Job: carry torque from a worm wheel inside a crawler's sealed body to a chain sprocket outside. Twelve a year, turning at about 33 rpm both ways.

Positions in mm from the worm wheel's inner face, outward:
- 0 to 24: worm wheel, bore 15, keyway for a 5 mm key. Its teeth are centred at 7 mm, on a pitch circle of 47.5 mm; their thrust is up to 460 N either way.
- 24 to 34: loose spacer, bore 15.
- 34 to 43 and 52 to 61: ball bearings 15 × 32 × 9, inner rings pressed; ring shoulder 20.4 across.
- 63 to 70: lip seal for a 15 mm shaft.
- 71 to 90: sprocket, bore 14 with 0.5 mm chamfers, keyway for a 5 mm key, closed by a washer with an M5 screw. Three M4 screws fix the washer to the sprocket.

Peak torque is 21.3 N m, with a chain pull of 870 N at 82 mm. The outer end runs in sewage, the inner in grease.

Since one end lives in sewage and a seal runs on it, I choose stainless 303, which also turns well. It is turned from both ends of 20 mm bar, then the keyseats are milled.

A 19 mm collar between the bearings locates both and stays under their 20.4 mm shoulders. The bearing seats are 15.01 mm for their press fit; the worm wheel's end is 14.98, so wheel and spacer slide on. A clip groove at the wheel's inner face takes inward thrust.

The step to 14 mm can't serve as the sprocket's shoulder. Its flat reaches only 14.5 mm and the sprocket's chamfered bore opens to 15, so the sprocket would slide 0.25 mm too far in and bear on some 12 mm² of chamfer. If the shaft ended inside the sprocket, the M5 screw's full 5 kN would press there with about 430 MPa; annealed 303 yields at about 240. So the shaft ends at 90.1 mm, 0.1 past the sprocket's place: the M5 screw clamps the washer on the shaft's end, and the three M4 screws hold the sprocket to the washer, 0.35 mm short of touching the step. That sets the sprocket 0.1 mm outward, which the chain's side play takes up.

The weakest place is the outer end of the worm wheel's keyseat, at 23 mm. At peak torque the teeth push with 900 N along the worm and 370 N away from it; with the thrust on their pitch radius, that bends the shaft there with 22 N m. Counting only the 12 mm left under the seat, bending gives 130 MPa and torsion 63, together roughly 170 MPa. The sprocket's keyseat comes next. Counting only the 11 mm left under it, torsion gives 82 MPa and the chain's bending about 66, together roughly 160 MPa. The keys' flanks bear 84 MPa at the wheel and 98 at the sprocket.

The model, in OpenSCAD:

```openscad
// Output shaft.

$fn = 96;

SLIP = 0.05;
PUSH = 0.02;
K5 = 0.01;
LEAD_IN = 0.5;
END_THREAD = [5, 11];  // blind thread by the screw that it takes: diameter, depth
END_PITCH = 0.8;  // ISO metric coarse
BEARING_W = 9;  // 6002
OUT_D = 15;
OUT_COLLAR = [43, 52];
OUT_COLLAR_D = 19;
OUT_END_D = 14;
OUT_SHOULDER = 71;
OUT_L = 90.1;  // just past the sprocket, so that the end screw clamps the washer on the shaft and not the sprocket on the step
OUT_NOSE = 3.5;
OUT_CLIP_D = 12;  // DIN 6799; clip and spacer take the worm wheel's thrust, 460 N at most
OUT_CLIP_T = 1.3;
KEY_GRIP = 0.02;  // P9 seat
KEY_W = 5;  // DIN 6885; their flanks bear 84 and 98 MPa at peak torque
KEY_DEPTH = 3;
WHEEL_KEY_L = 22;
SPROCKET_KEY_L = 18;
WORM_WHEEL_L = 24;
eps = 0.01;

// A hole that runs down from the origin.
module drilled(d, depth) {
    translate([0, 0, -depth]) cylinder(d = d, h = depth + eps);
}

// A blind thread, with its tap drill three pitches deeper.
module tapped(d, depth, pitch) {
    drilled(d, depth);
    drilled(d - pitch, depth + 3 * pitch);
}

// The lead-in on the edge between a round and its neighbour.
function lead_in(d, other) = max(0, min(LEAD_IN, (d - other) / 4));

// The [diameter, z] line of a turned outside from [diameter, end] pairs, with a lead-in on each edge that stands out.
function steps(start, rounds) =
    let (
        sizes = [0, for (r = rounds) r[0], 0],
        ends = [start, for (r = rounds) r[1]]
    )
    [
        for (k = [0 : len(rounds) - 1])
            let (
                d = rounds[k][0],
                before = lead_in(d, sizes[k]),
                after = lead_in(d, sizes[k + 2])
            )
            each [
                if (before > 0) [d - 2 * before, ends[k]],
                [d, ends[k] + before],
                [d, ends[k + 1] - after],
                if (after > 0) [d - 2 * after, ends[k + 1]]
            ]
    ];

// A turned piece about Z.
module turned(outside) {
    rotate_extrude()
        polygon([
            [0, outside[0][1]],
            for (p = outside) [p[0] / 2, p[1]],
            [0, outside[len(outside) - 1][1]]
        ]);
}

// An outside groove round Z.
module groove(root_d, start, width) {
    rotate_extrude()
        translate([root_d / 2, start]) square([root_d / 2, width]);
}

// A round-ended seat for a DIN 6885 key in the +X side of a shaft.
module keyseat(z, shaft_d, length, width, depth) {
    w = width - KEY_GRIP;
    translate([shaft_d / 2 - depth, 0, z])
        rotate([0, 90, 0])
            linear_extrude(depth + 1)
                hull()
                    for (side = [-1, 1])
                        translate([side * (length - w) / 2, 0]) circle(d = w);
}

OUTPUT_SHAFT = steps(-OUT_NOSE, [
    [OUT_D - PUSH, OUT_COLLAR[0] - BEARING_W],
    [OUT_D + K5, OUT_COLLAR[0]],
    [OUT_COLLAR_D, OUT_COLLAR[1]],
    [OUT_D + K5, OUT_SHOULDER],
    [OUT_END_D - PUSH, OUT_L]
]);
OUT_KEYSEATS = [  // middle, shaft, length; the sprocket's runs out of the end
    [WORM_WHEEL_L / 2, OUT_D, WHEEL_KEY_L],
    [OUT_L - (SPROCKET_KEY_L - KEY_W) / 2, OUT_END_D, SPROCKET_KEY_L + KEY_W]
];

difference() {
    turned(OUTPUT_SHAFT);
    groove(OUT_CLIP_D, -OUT_CLIP_T - SLIP, OUT_CLIP_T + SLIP);
    for (seat = OUT_KEYSEATS)
        keyseat(seat[0], seat[1], seat[2], KEY_W, KEY_DEPTH);
    translate([0, 0, OUT_L])
        tapped(END_THREAD[0], END_THREAD[1], END_PITCH);
}
```
